One end of a tilting pot's shaft needs a stop to keep the pot from sliding out of its bearing. The datum is the shoulder at the end of the 35.92 mm journal. Beyond it the shaft goes on as a 20 mm stud, 33 mm long, threaded M20 over its outer 25 mm, for a standard nut 18 mm high. The bearing bush ends 0.5 mm inboard of the shoulder, and its flange is 44 mm across. The stop must turn with the shaft and never pinch the bush. Allow 200 N of sideways push on the pot. It is on the outside of the kettle, where cooks brush past, and is hosed down daily. 200 a year.

A thick ring, turned from 304 stainless bar and polished, is enough. The nut clamps it against the journal's shoulder, not against the bush, so it turns with the shaft and the 0.5 mm of float stays whatever the nut's torque.

The outside diameter is 46 mm, enough to cover the bush's 44 mm flange. A 20.5 mm bore slips over the stud.

The length follows from the thread, which starts 8 mm from the shoulder. At 12 mm the ring covers the plain part with 4 mm to spare, so the nut tightens on the ring before it runs out of thread. The nut then ends at 30 mm, and 3 mm of stud shows beyond it.

The outer edge has a 7 mm chamfer, down to 32 mm at the nut, so that the ring has no square corner to catch a sleeve. 200 N on such a ring is nothing.

The part in CadQuery (millimetres):

```python
"""End collar."""

import cadquery as cq

TRUNNION_D = 46
COLLAR_L = 12
COLLAR_CONE = 7
COLLAR_BORE = 20.5

collar = (
    cq.Workplane("XY")
    .circle(TRUNNION_D / 2)
    .extrude(COLLAR_L)
    .faces(">Z")
    .edges()
    .chamfer(COLLAR_CONE)
    .faces(">Z")
    .workplane()
    .hole(COLLAR_BORE)
)

result = collar
```
